Each of a camera aircraft's two legs hangs from the hub by this part; 200 a year. The datum is the hub plate's underside, midway between the inner pair of holes. x points outward, z up.

- The plate has 3.4 mm holes at x = 0 and x = 40, y = ±11 mm. M3 screws come down through them. Above the plate the same screws draw an arm's two clamps shut; the inner clamp is tapped for them, the outer is not.
- The leg is a 16 mm tube, splayed 18 degrees outward. Its axis meets the plate's plane at x = 22, and the tube's upper end is 20 mm below the plate.
- A hard landing pushes up with 130 N at the skid, x = 88, z = -203.
- A battery tray's edge passes at x = -16.
- A bent leg must come out without removing this part.
- Outdoors, dry; keep it light.

The skid stands outside all four screws, so a landing levers the inner pair: 130 N x 48 mm / 40 mm = 156 N, or 78 N a screw. These two pass through the 5 mm flange to nuts and washers. The splayed socket runs beneath the outer pair and would block a nut driver, so those screws enter brass inserts in bosses.

Sintered PA12 suits a slanting socket, bosses and a web in one light piece, with no tool for 200 a year.

The socket is 22 mm across with a 16.2 mm bore and holds 39 mm of leg. Powder parts vary, so the bore is loose until two pinch screws, 19 mm apart, close a 2 mm slit. The slit runs 10 mm past the leg's end; if it stopped there, the socket's top could not close. Slackening both screws frees the leg.

An 8 mm web ties the socket to the 50 x 32 mm flange. Its outer edge runs straight from the socket to the flange's end; a 13 mm lobe there, with a cross hole, would hold nothing and add over 1 g.

CAD program (CadQuery, mm):

```python
"""Leg mount. Hangs on a side arm's clamp bolts: by nuts on the inner two, which a landing pulls, and by inserts on the outer two, over the socket.

The inner clamp is tapped and the inserts' heads bear on the hub plate, so the arm's grip doesn't pass through the nylon.

The origin lies on the hub's axis, at the height of the arms' axes; the brief's datum is at x = 62, z = -12 here."""

import cadquery as cq

ARM_Z = 226
M3_CLEAR = 3.4
PRINT_PLAY, SLIT = 0.2, 2  # a sintered bore is so much wider than its tube, until its slit is drawn shut
INSERT_D = 4
INSERT_HEAD = (5.5, 0.7)
INSERT_SEAT = INSERT_HEAD[0] + 0.3  # the recess for a sunk head
PLATE = 2
CLAMP_H = 10
CLAMP_BOLTS = 22
ROOT_CLAMPS = (62, 102)
TAB_R = 107
TAB_W = 32
LOWER_Z = -CLAMP_H - PLATE
LEG_D = 16
LEG_L = 185
LEG_SPLAY = 18
LEG_FOOT = 7
SKID_X = 150
SKID_CAP_D = 22
SKID_Z = SKID_CAP_D / 2 - ARM_Z
SOCKET_D, SOCKET_MOUTH, MOUNT_FLANGE, MOUNT_WEB = 22, 153, 5, 8
MOUNT_BOSS = (9, 7.5)
PINCH_OFFSET, PINCH_PLACES, PINCH_W, SLIT_END = -13.5, (158, 177), 12, 202  # the slit runs on past the leg's end
SIDES = (-1, 1)
LEG = cq.Plane(cq.Location((SKID_X, 0, SKID_Z), (0, 1, 0), -LEG_SPLAY))  # the right leg: z runs up it from the skid's axis


def on_leg(x, z):
    p = LEG.toWorldCoords((x, 0, z))
    return p.x, p.z


inner, under, bore = ROOT_CLAMPS[0] - 5, LOWER_Z - MOUNT_FLANGE, LEG_D + PRINT_PLAY
nuts, inserts = [[(r, s * CLAMP_BOLTS / 2) for s in SIDES] for r in ROOT_CLAMPS]
pinches = [on_leg(PINCH_OFFSET, z) for z in PINCH_PLACES]

web = (
    cq.Workplane("XZ")
    .polyline([
        (inner, under),
        (inner, under - 14),
        on_leg(PINCH_OFFSET - 5, SOCKET_MOUTH),
        on_leg(0, SOCKET_MOUTH),
        on_leg(0, 175),
        on_leg(SOCKET_D / 2, 175),
        (TAB_R, under),
    ])
    .close()
    .extrude(MOUNT_WEB / 2, both=True)
    .edges("|Y")
    .edges("<Z")
    .fillet(4)
)

mouth = cq.Workplane(LEG).workplane(offset=SOCKET_MOUTH)
above = cq.Workplane("XY", origin=(SKID_X / 2, 0, under)).box(200, 100, 100, centered=(True, True, False))
socket = mouth.circle(SOCKET_D / 2).extrude(62).cut(above)

flange = (
    cq.Workplane("XY", origin=((inner + TAB_R) / 2, 0, under))
    .rect(TAB_R - inner, TAB_W)
    .extrude(MOUNT_FLANGE)
    .edges("|Z")
    .fillet(4)
)
bosses = (
    cq.Workplane("XY", origin=(0, 0, LOWER_Z))
    .pushPoints(inserts)
    .circle(MOUNT_BOSS[0] / 2)
    .extrude(-MOUNT_BOSS[1])
)
pinch_bosses = cq.Workplane("XZ").pushPoints(pinches).circle(4.2).extrude(PINCH_W / 2, both=True)
pinch_holes = cq.Workplane("XZ").pushPoints(pinches).circle(M3_CLEAR / 2).extrude(PINCH_W, both=True)
slit = cq.Workplane(LEG).workplane(offset=SLIT_END).center(-30, 0).rect(60, SLIT).extrude(-60)

mount = (
    web.union(socket)
    .union(flange)
    .union(bosses)
    .union(pinch_bosses)
    .cut(pinch_holes)
    .cut(mouth.circle(bore / 2).extrude(LEG_FOOT + LEG_L - SOCKET_MOUTH))
    .cut(mouth.circle(bore / 2 + 0.8).extrude(0.8, taper=45))
    .cut(slit)
    .faces(">Z")
    .workplane(origin=(0, 0, 0))
    .pushPoints(nuts)
    .hole(M3_CLEAR, MOUNT_FLANGE)
    .pushPoints(inserts)
    .cboreHole(INSERT_D, INSERT_SEAT, INSERT_HEAD[1], MOUNT_BOSS[1])
)

result = mount
```
